One turn of this shaft moves an indexer's 90-tooth wheel by one tooth, and the load must not drive it back. Positions run along the shaft from the wheel's axis, plus toward the drive gear.

- Wheel: module 1.5, right hand, 20 degree flanks, axis square to the shaft at 80 mm.
- Needle bearing 17 x 25 x 20 mm without inner ring: -72 to -52.
- Ball bearing pair, 17 mm bore: 86 to 106; then a spacer to 118.
- Drive gear, 17 mm bore: 118 to 136, key 5 x 5 x 14 mm centred at 126; then an M15x1 locknut 6.5 mm wide.
- The shaft is screwed into mesh from the gear end, through a 30 mm bore.
- Load: 3.1 N m at 2000 rev/min; thrust 1.5 kN; friction about 0.1, in an oil bath.
- Our works cannot grind threads.
- Yearly quantity: 300.

Self-locking decides the thread. A single start on a 24.75 mm pitch diameter has a lead angle of 3.5 degrees, and friction of 0.1 holds up to 5.7 degrees. The crest is then 27.75 mm, which passes the 30 mm bore with 1.1 mm all round.

With no thread grinding, the flanks must come out of hardening nearly as they went in. So the shaft is turned from 31CrMoV9, the thread chased, then nitrided, which distorts little, and the flanks polished. The needles run directly on the end journal, so that needs the hard skin too, and is ground.

Both necks are 20.5 mm, just under the thread's 21 mm root, so the chasing tool runs out into free space. The neck on the gear side also forms the shoulder for the ball bearings. From there the seats step down, 17 mm and then M15, so bearings, spacer, gear and locknut all go on from one end.

The model, in FreeCAD:

```python
"""Worm shaft. One start, right hand; the straight 20 degree flanks are chased, nitrided and polished in place of thread grinding"""

import FreeCAD as App
import Part
from FreeCAD import Vector
from math import asin, cos, degrees, dist, pi, radians, tan

MODULE = 1.5
WORM_PITCH_D, WORM_LENGTH, WORM_GAP = 24.75, 48, 1.05  # gap: width at the thread's root
HELIX = degrees(asin(MODULE / WORM_PITCH_D))
LEAD = pi * MODULE / cos(radians(HELIX))
WORM_D, WORM_ROOT = WORM_PITCH_D + 2 * MODULE, WORM_PITCH_D - 2.5 * MODULE
WORM_START, WORM_TURNS = -6.25 * LEAD, 12  # a crest stands under the wheel's axis
JOURNAL, NECK_D, WORM_THREAD, WORM_END = 17, 20.5, 15, 144
THRUST_WIDTH = 10
THRUST_START = 86
THRUST_END = THRUST_START + 2 * THRUST_WIDTH
TUBE_END = -72
GEAR_END = 136
WORM_KEY, WORM_KEY_AT = (5, 5, 14, 3, 2.3), 126
WORM = [(0, TUBE_END), (JOURNAL - 0.03, TUBE_END, 1), (JOURNAL - 0.03, TUBE_END + 22), (NECK_D, TUBE_END + 22),
        (NECK_D, -WORM_LENGTH / 2), (WORM_D, -WORM_LENGTH / 2, 2), (WORM_D, WORM_LENGTH / 2, 2), (NECK_D, WORM_LENGTH / 2),
        (NECK_D, THRUST_START), (JOURNAL + 0.01, THRUST_START), (JOURNAL + 0.01, THRUST_END), (JOURNAL - 0.02, THRUST_END),
        (JOURNAL - 0.02, GEAR_END - 2), (WORM_THREAD - 1.6, GEAR_END - 2), (WORM_THREAD - 1.6, GEAR_END), (WORM_THREAD, GEAR_END),
        (WORM_THREAD, WORM_END, 1), (0, WORM_END)]


def chamfered(section):
    """The (radius, station) corners of a section, with its chamfers cut."""
    corners, points = [(p[0] / 2, p[1]) for p in section], []
    for i, here in enumerate(corners):
        if len(section[i]) == 2:
            points.append(here)
            continue
        for other in (corners[i - 1], corners[(i + 1) % len(corners)]):
            points.append(tuple(a + (b - a) * section[i][2] / dist(here, other) for a, b in zip(here, other)))
    return points


def outline(points):
    return Part.makePolygon([Vector(x, 0, z) for x, z in points + points[:1]])


def turn(section):
    body = Part.Face(outline(chamfered(section))).revolve(Vector(0, 0, 0), Vector(0, 0, 1), 360)
    # the seam lies opposite the keyseat and the thread's start
    return body.rotated(Vector(0, 0, 0), Vector(0, 0, 1), 180)


def keyseat(key, shaft_d, station):
    x, r = shaft_d / 2, key[0] / 2
    low, high = station - key[2] / 2 + r, station + key[2] / 2 - r
    rim = Part.Wire([
        Part.Arc(Vector(x, -r, high), Vector(x, 0, high + r), Vector(x, r, high)).toShape(),
        Part.LineSegment(Vector(x, r, high), Vector(x, r, low)).toShape(),
        Part.Arc(Vector(x, r, low), Vector(x, 0, low - r), Vector(x, -r, low)).toShape(),
        Part.LineSegment(Vector(x, -r, low), Vector(x, -r, high)).toShape(),
    ])
    return Part.Face(rim).extrude(Vector(-key[3], 0, 0))


start, depth = WORM_START + LEAD / 2, 2.5 * MODULE
root, crest = WORM_GAP / 2, WORM_GAP / 2 + depth * tan(radians(20))
r = WORM_ROOT / 2
section = outline([(r, -root), (r + depth, -crest), (r + depth, crest), (r, root)])
helix = Part.makeLongHelix(LEAD, WORM_TURNS * LEAD, r, 0)
groove = helix.makePipeShell([section], True, True).translated(Vector(0, 0, start))

worm = turn(WORM)
worm = worm.cut(groove)
# centre holes
worm = worm.cut(Part.makeCone(0, 3 * tan(pi / 6), 3, Vector(0, 0, WORM_END - 3)))
worm = worm.cut(Part.makeCone(3 * tan(pi / 6), 0, 3, Vector(0, 0, TUBE_END)))
worm = worm.cut(keyseat(WORM_KEY, JOURNAL, WORM_KEY_AT))

result = worm
Part.show(result)
```
